Needed: 400 a year of a gear that runs free on its shaft until a sliding clutch locks it. It belongs to the two-speed gearbox of a timber feeder and runs in oil.

- Shaft: 24.94 mm. The gear has 10.2 mm of axial room, between a bush's flange and a 27.2 mm collar on the shaft.
- Driver: 17 teeth, module 2, at 51 mm centres. This gear must turn at half its speed.
- Clutch: it comes from the collar's side with six equally spaced dogs on a 15.9 mm radius. Each is 3.4 mm wide radially, with round ends whose centres lie 8 degrees apart. The dogs reach 4.1 mm past the gear's face. Each ends in a radial ridge 1 mm long, from which ramps of 30 degrees fall away to both sides.

Locked, it passes up to 38 N·m either way. Shifting is by hand at rest, and it should nearly always engage. Play in the clutch must stay near 3 degrees.

Half the driver's speed gives 34 teeth, which 51 mm centres confirm. The teeth are hobbed on a turned blank. Case-hardening steel suits both the teeth and the edges that the dogs strike.

The face has twelve pockets for six dogs. The clutch therefore finds a place every 30 degrees instead of 60. Each pocket is 4.2 mm wide and follows the dog's arc, which leaves about 3 degrees of play. At 4.5 mm deep it clears the dog's tip by 0.4 mm. Coned lead-ins of 0.8 mm at both ends of each pocket help a dog that arrives off centre. Between two pockets they leave at most 0.5 mm of flat under the dog's ridge, in a pitch of over 8 mm, and the ramps turn the dog off the rest. So the clutch goes in at least nine times in ten.

Below their lead-ins the pockets start at a radius of 13.8 mm, and the dogs at 14.2, so the dogs can pass over the collar's 13.6. At the face the lead-ins reach in to 13.0 mm and notch the ring that the collar bears on, but straight teeth put no thrust on it. At 38 N·m each dog pushes with about 400 N.

The gear is 9.9 mm wide, for 0.3 mm of end play, and its 25 mm bore runs directly on the shaft.

CAD program (FreeCAD, mm):

```python
"""Low gear."""

import math
import FreeCAD as App
import Part
from FreeCAD import Vector

MODULE, BACKLASH = 2, 0.12
LOW_N = (17, 34)
LOW_X = (-27, -17)
OUTPUT_D = 25
DOG_N = 6
DOG_R = 15.9
DOG_ARC = 8
POCKET_N, POCKET_W, POCKET_DEPTH, POCKET_LEAD = 12, 4.2, 4.5, 0.8
Z = Vector(0, 0, 1)


def polar(r, angle, centre=Vector(0, 0, 0)):
    return centre + Vector(r * math.cos(math.radians(angle)), r * math.sin(math.radians(angle)), 0)


def arc_slot(r, start, span, width):
    end, middle, h = start + span, start + span / 2, width / 2
    arcs = [
        (polar(r + h, start), polar(r + h, middle), polar(r + h, end)),
        (polar(r + h, end), polar(h, end + 90, polar(r, end)), polar(r - h, end)),
        (polar(r - h, end), polar(r - h, middle), polar(r - h, start)),
        (polar(r - h, start), polar(h, start - 90, polar(r, start)), polar(r + h, start)),
    ]
    return Part.Face(Part.Wire([Part.Arc(*points).toShape() for points in arcs]))


def gear_teeth(n, module=MODULE, backlash=BACKLASH):
    """Involute teeth of 20 degrees, one of them on +x."""
    pitch = module * n / 2
    base, tip, root = pitch * math.cos(math.radians(20)), pitch + MODULE, pitch - 1.25 * MODULE

    def involute(r):
        a = math.acos(min(base / r, 1))
        return math.tan(a) - a

    def side(r):
        return math.degrees(math.pi / 2 / n - backlash / 2 / pitch + involute(pitch) - involute(r))

    form = max(base, root + 0.42 * MODULE)
    foot = 180 / n - math.degrees(0.07 * MODULE / pitch)
    bend = (root + 0.24 * (form - root) + 0.02, side(form) + (foot - side(form)) * 0.3)
    flank = [(root, foot), bend, (form, side(form)), ((form + tip) / 2 - 0.3, side((form + tip) / 2 - 0.3)), (tip, side(tip))]
    points = [*(polar(r, -a) for r, a in flank), polar(tip, 0), *(polar(r, a) for r, a in flank[::-1])]
    tooth = [Part.Arc(*points[k : k + 3]).toShape() for k in range(0, 10, 2)]
    tooth.append(Part.LineSegment(points[-1], polar(root, 360 / n - foot)).toShape())
    return Part.Face(Part.Wire([edge.rotated(Vector(0, 0, 0), Z, 360 * k / n) for k in range(n) for edge in tooth]))


DOG_ANGLES = [360 * (k + 0.5) / DOG_N for k in range(DOG_N)]  # of the clutch's dogs; its own keyway, on +x, lies between two


def pocket_angles(n):
    """On a gear of n teeth, which stands half a tooth round from the clutch."""
    return [DOG_ANGLES[0] - 180 / n + 360 * k / POCKET_N for k in range(POCKET_N)]


n = LOW_N[1]
bore = OUTPUT_D

width = LOW_X[1] - LOW_X[0] - 0.1
gear = gear_teeth(n).extrude(Vector(0, 0, width))

# bore, chamfered at both ends
gear = gear.cut(Part.makeCylinder(bore / 2, width))
gear = gear.cut(Part.makeCone(bore / 2 + 0.3, bore / 2, 0.3))
gear = gear.cut(Part.makeCone(bore / 2, bore / 2 + 0.3, 0.3, Vector(0, 0, width - 0.3)))

# pockets for the dogs, with a conical lead-in at each end
lead = POCKET_W / 2 + POCKET_LEAD
pockets, leads = [], []
for angle in pocket_angles(n):
    pocket = arc_slot(DOG_R, angle - DOG_ARC / 2, DOG_ARC, POCKET_W)
    pocket.translate(Vector(0, 0, width - POCKET_DEPTH))
    pockets.append(pocket.extrude(Vector(0, 0, POCKET_DEPTH)))
    for side in (-1, 1):
        cone = Part.makeCone(0, lead, lead)
        # the cone's seam faces the middle of the pocket, clear of the finished surface
        cone.Placement = App.Placement(
            polar(DOG_R, angle + side * DOG_ARC / 2) + Vector(0, 0, width - lead),
            App.Rotation(Z, angle - side * 90),
        )
        leads.append(cone)
gear = gear.cut(pockets)
gear = gear.cut(leads)

result = gear
Part.show(result)
```
